At each end of a motor's stator, twelve coils turn over poles 9.5 mm wide that run from 37 to 48 mm radius at every 30°, and must be kept off the iron and in shape. Measured from the pole faces, slot liners stand out 3 mm along the pole flanks; at the rear end a ring board, 98 mm across and 1.6 mm thick, lies at 12 mm with 4.2 mm notches at 30, 120 and 240°, open outwards from 47.7 mm radius, and takes 1 mm square pins that end at 15 mm, two per pole at 35.8 mm out and 4 mm to each side. A 67.7 mm rotor passes through the middle, the cover leaves 100.4 mm at the poles and 98.9 mm at 17 mm out, and the winding reaches 100 °C; 12,000 a year, the same piece at both ends.

One moulding has to do four things, so I build it as a ring of saddles between an inner guard and an outer fence. Each saddle is 9.3 mm wide and slips between the liner cuffs. Its 4 mm crest stands 1 mm above them, with a 1 mm radius for the wire.

Guards 16 mm wide and 9 mm high stop the turns from sliding into the bore. The two posts on each have round 1.25 mm holes, where only the corners of a square pin bite. The posts stay outside 34.4 mm radius, so the rotor passes.

The fence is 12 mm high and carries the board. Three unevenly spaced pegs let it on one way only, and at 17 mm they meet it before the pins do.

Glass-filled flame-retardant nylon holds the pins when warm. Pockets under the saddles keep their walls near 1.3 mm, and everything draws from a two-plate mould. Only two places are thicker: the ends of the saddles, 2 mm where they run into guard and fence, and the posts, which below their holes are solid, 3.2 mm across. Both may sink a little, which does no harm there.

The part in CadQuery (millimetres):

```python
"""End insulator. It slips over the liners' cuffs: a saddle on each pole, a guard with two pin posts, and a fence that carries the board."""

from math import radians, tan
import cadquery as cq

FRAME = 110
DRAFT, CORE_DRAFT = 1, 2.5
SMALL_R = 0.8
POLES, POLE_W = 12, 9.5
POLE_PITCH = 360 / POLES
SHOE_BACK = 37
SLOT_BOTTOM = 48
SLOT_MIDDLE = (SHOE_BACK + SLOT_BOTTOM) / 2
CUFF_L = 3
CUFF_PLAY = 0.1
INSULATOR_T, FENCE_H, GUARD_H, GUARD_W, SADDLE_R = 1.3, 12, 9, 16, 1
SADDLE_H, FENCE_DRAFT = CUFF_L + SADDLE_R, 0.75
PEG_W, PEG_H, PEG_ANGLES = 4, 5, (30, 120, 240)  # unevenly spaced, so that the board goes on one way only
POST_D, PIN_OUT, PIN_SIDE = 3.2, 35.8, 4
PIN_HOLE_D = 1.25
PIN_DEPTH = 3.5
BOARD_T = 1.6


def lean(height, angle=CORE_DRAFT):
    """How far a drafted wall moves over its height."""
    return height * tan(radians(angle))


PINS = [(PIN_OUT, side * PIN_SIDE) for side in (-1, 1)]


def on_poles(shape, radius=0):
    """A copy of the shape for each pole."""
    return cq.Workplane("XY").polarArray(radius, 0, 360, POLES).eachpoint(shape)


def saddle_pockets():
    outline = (
        cq.Sketch()
        .rect(SLOT_BOTTOM - SHOE_BACK - INSULATOR_T, POLE_W - 2 * (CUFF_PLAY + INSULATOR_T))
        .vertices()
        .fillet(SMALL_R)
    )
    pocket = cq.Workplane("XY").placeSketch(outline).extrude(SADDLE_H - INSULATOR_T, taper=DRAFT)
    return on_poles(pocket, SLOT_MIDDLE)


guard, fence, half = SHOE_BACK - CUFF_PLAY, SLOT_BOTTOM + CUFF_PLAY, POLE_W / 2 - CUFF_PLAY
inside, outside = fence + lean(FENCE_H, FENCE_DRAFT), fence + INSULATOR_T - lean(FENCE_H, FENCE_DRAFT)
top = FENCE_H + PEG_H

part = (
    cq.Workplane("XZ")
    .polyline([(fence, 0), (fence + INSULATOR_T, 0), (outside, FENCE_H), (inside, FENCE_H)])
    .close()
    .revolve(360, (0, 0, 0), (0, 1, 0))
)

crest = half - lean(SADDLE_H, DRAFT)
saddle = (
    cq.Workplane("YZ", origin=(guard - INSULATOR_T / 2, 0, 0))
    .polyline([(-half, 0), (half, 0), (crest, SADDLE_H), (-crest, SADDLE_H)])
    .close()
    .extrude(fence - guard + INSULATOR_T)
    .edges("|X and >Z")
    .fillet(SADDLE_R)
)
part = part.union(on_poles(saddle)).cut(saddle_pockets())

guard_outline = (
    cq.Sketch()
    .push([(guard - INSULATOR_T / 2, 0)])
    .rect(INSULATOR_T, GUARD_W)
    .push(PINS)
    .circle(POST_D / 2)
    .clean()
)
guard_wall = (
    cq.Workplane("XY")
    .placeSketch(guard_outline)
    .extrude(GUARD_H, taper=FENCE_DRAFT)
    .faces(">Z")
    .workplane(origin=(0, 0, GUARD_H))
    .pushPoints(PINS)
    .hole(PIN_HOLE_D, PIN_DEPTH)
)
part = part.union(on_poles(guard_wall))

slope = lean(PEG_H, DRAFT)
blade = (
    cq.Workplane("XZ")
    .polyline([(inside, FENCE_H), (outside, FENCE_H), (outside - slope, top), (inside + slope, top)])
    .close()
    .revolve(POLE_PITCH, (0, 0, 0), (0, 1, 0))
    .rotate((0, 0, 0), (0, 0, 1), -POLE_PITCH / 2)
)
flank = [(PEG_W / 2, FENCE_H), (PEG_W / 2 - slope, FENCE_H + BOARD_T), (PEG_W / 4, top)]
peg = blade.intersect(
    cq.Workplane("YZ").polyline([*flank, *((-y, z) for y, z in reversed(flank))]).close().extrude(FRAME)
)
for angle in PEG_ANGLES:
    part = part.union(peg.rotate((0, 0, 0), (0, 0, 1), angle))

result = part
```
